This is the floor-standing base of a hand-guided lifting arm, and its weight keeps the arm from tipping: it must bring at least 450 kg within a floor space of 1.35 m square. Measured from its centre, a column foot 420 mm square sits on top with eight 22 mm holes at 0 and ±175 mm, and passes down 4.1 kN·m. Two ballast plates, 32 mm thick together, hang below on four M20 bolts at ±300 mm. Four foot bosses, 84 mm across, are welded underneath at ±505 mm. A 20 mm air hose rises through the middle. Two valve bodies, 44 mm high, sit on the back edge, 200 and 320 mm to one side, each on two M5 screws set diagonally about its middle: one 9 mm nearer the deck's centre and 9 mm higher, the other 9 mm farther away and 9 mm lower. Indoor use; 40 a year.

Weight decides this part. A slab of S235, 1,100 mm square and 50 mm thick, weighs 1.1² × 0.05 × 7,850 = 475 kg. Strength follows by itself: 4.1 kN·m across the full width gives about 10 MPa.

The slab is plasma-cut, with 20 mm corner radii and an 80 mm hole for the hose, then drilled and tapped from both sides. The thickness allows blind M20 threads 32 mm deep, with about 10 mm of steel left below the full bore and 5 mm under the drill's point. The column and the ballast can therefore be bolted from their own sides, with no nuts to hold under a heavy base. The 1,100 mm width leaves 3 mm outside each foot boss for its weld. The back edge takes the M5 threads for the valves, 8 mm deep.

CAD program (build123d, mm):

```python
"""Deck."""

from build123d import *

PITCH = {4: 0.7, 5: 0.8, 6: 1, 8: 1.25, 10: 1.5, 12: 1.75, 16: 2, 20: 2.5, 24: 3}
DECK_W = 1100
DECK_T = 50
BALLAST_BOLTS = 600
HOSE_WAY = 80
SHUT_OFF_X, FILTER_X = 320, 200  # on the back edge of the deck
FOOT_BOLTS = 175
VALVE_SCREWS = [(-9, -9), (9, 9)]
DOWN = (Align.CENTER, Align.CENTER, Align.MAX)
FLIP = Rot(180, 0, 0)
FAR = Rot(-90, 0, 0)


def square_of(pitch):
    return [(x * pitch / 2, y * pitch / 2) for x in (-1, 1) for y in (-1, 1)]


def at(points, z=0, frame=Location()):
    """Places on a face of the frame."""
    return [frame * Pos(x, y, z) for x, y in points]


def drill(places, diameter, depth):
    with Locations(*places):
        Cylinder(diameter / 2, depth, align=DOWN, mode=Mode.SUBTRACT)


def tap(places, diameter, depth, pitch=None, run_out=3):
    """A blind thread, drilled some pitches deeper."""
    pitch = pitch or PITCH[diameter]
    drill(places, diameter, depth)
    drill(places, round((diameter - pitch) * 20) / 20, depth + run_out * pitch)


COLUMN_BOLTS = [(x * FOOT_BOLTS, y * FOOT_BOLTS) for x in (-1, 0, 1) for y in (-1, 0, 1) if x or y]
DECK_VALVES = [Pos(x, DECK_W / 2, DECK_T / 2) * FAR for x in (SHUT_OFF_X, FILTER_X)]

with BuildPart() as deck:
    with BuildSketch():
        RectangleRounded(DECK_W, DECK_W, 20)
        Circle(HOSE_WAY / 2, mode=Mode.SUBTRACT)
    extrude(amount=DECK_T)
    tap(at(COLUMN_BOLTS, DECK_T), 20, 32)
    tap(at(square_of(BALLAST_BOLTS), 0, FLIP), 20, 32)
    tap([place for valve in DECK_VALVES for place in at(VALVE_SCREWS, 0, valve)], 5, 8)

result = deck.part
```
